This spring drives a small wind-up walking toy. A child winds its inner end by a knob; its outer end stays in the case. 50,000 are needed a year.

All radii are from the winding axis.
- Hub: barrel 5.0 mm in diameter, with a notch whose floor lies at radius 1.66.
- Pocket: 13.2 mm in diameter and 5.05 mm deep between flat faces. A round of 0.25 mm radius fills the corner between its wall and its floor. Its wall is 1.2 mm thick, with three slots 1.6 mm wide right through it, 120 degrees apart. One edge of each slot is bevelled at 45 degrees toward the inside.
- Nothing may stand out beyond radius 8.0.
- Working range: 5.5 turns, with at least 3.5 N mm left at the end and no more than 12 N mm when full.
- Wound past full, the outer end must slip to the next slot and hold again, without damage.
- It runs dry, indoors.

The pocket's depth suggests a strip 4.8 mm wide, which leaves 0.25 mm of side play. A coil that lies on the wall needs all of it to clear the round in the corner, so the strip can't be wider. I take stainless 301 strip, spring hard and 0.1 mm thick, bent on a coiling machine. Thirty-one half turns between hub and wall use about 440 mm.

The coils are formed to reach 0.66% strain when closed on the hub, so no winding can bend them further. Torque is then 190,000 × 0.0004 × 0.132 = 10 N mm. It falls by 1.1 N mm a turn, to about 4 after 5.5 turns.

The inner end is a small hook, bent at 0.45 mm radius, that drops into the hub's notch. The outer end is a round catch that stands 1.3 mm out from the last coil and reaches through the slot to radius 7.9. Closed coils reach radius 4.5, so there are 2.1 mm for the catch to draw into. Its round back rides over the bevel, where a sharp hook would bite. The slip torque needs a test.

CAD program (OpenSCAD, mm):

```openscad
// A flat spiral, partly wound. It is hooked in the hub, and a round catch at its outer end lies in a recess of the pocket.
// As the last coil closes, its taut tail draws the catch inward, which slips on to the next recess

$fn = 180;

STRIP_T = 0.1;
STRIP_W = 4.8;
HALF_COILS = 30;
COIL_GAP = 0.15;
HOOK_R = 0.45;
INNER_HOOK = 0.4;
CATCH_FLANK = 0.4;
HUB_D = 5;
POCKET_D = 13.2;
ON_HUB = HUB_D / 2 + STRIP_T / 2 + 0.01;
ON_WALL = POCKET_D / 2 - COIL_GAP;
COIL_STEP = (ON_WALL - ON_HUB) / HALF_COILS;
COIL_RADII = [for (k = [0 : HALF_COILS]) ON_HUB + COIL_STEP * k];  // of each half turn; the first hugs the hub
SPRING_START = [-HOOK_R, ON_HUB - HOOK_R - INNER_HOOK];

// Points of an arc from angle a to angle b; first = 1 leaves out its start
function arc(centre, r, a, b, first = 1) =
    let (n = ceil($fn * abs(b - a) / 360))
    [for (i = [first : n])
        let (t = a + (b - a) * i / n)
        centre + r * [cos(t), sin(t)]];

// One face of the strip, from the hub to the catch, at distance s to the left of its middle
function strip_face(s) = concat(
    [SPRING_START - [s, 0]],
    arc([0, ON_HUB - HOOK_R], HOOK_R + s, 180, 90, first = 0),
    // the half turns are centred alternately on the axis and one step above it
    [for (k = [0 : HALF_COILS])
        let (a = k % 2 == 0 ? 90 : -90)
        each arc([0, k % 2 * COIL_STEP], COIL_RADII[k] + s, a, a - 180)],
    arc([0, -ON_WALL - HOOK_R], HOOK_R - s, 90, 180),
    arc([-2 * HOOK_R, -ON_WALL - HOOK_R - CATCH_FLANK], HOOK_R + s, 0, -180, first = 0)
);

function reversed(points) = [for (i = [len(points) - 1 : -1 : 0]) points[i]];

module mainspring() {
    linear_extrude(height = STRIP_W, center = true, convexity = 40)
        polygon(concat(strip_face(STRIP_T / 2), reversed(strip_face(-STRIP_T / 2))), convexity = 40);
}

mainspring();
```
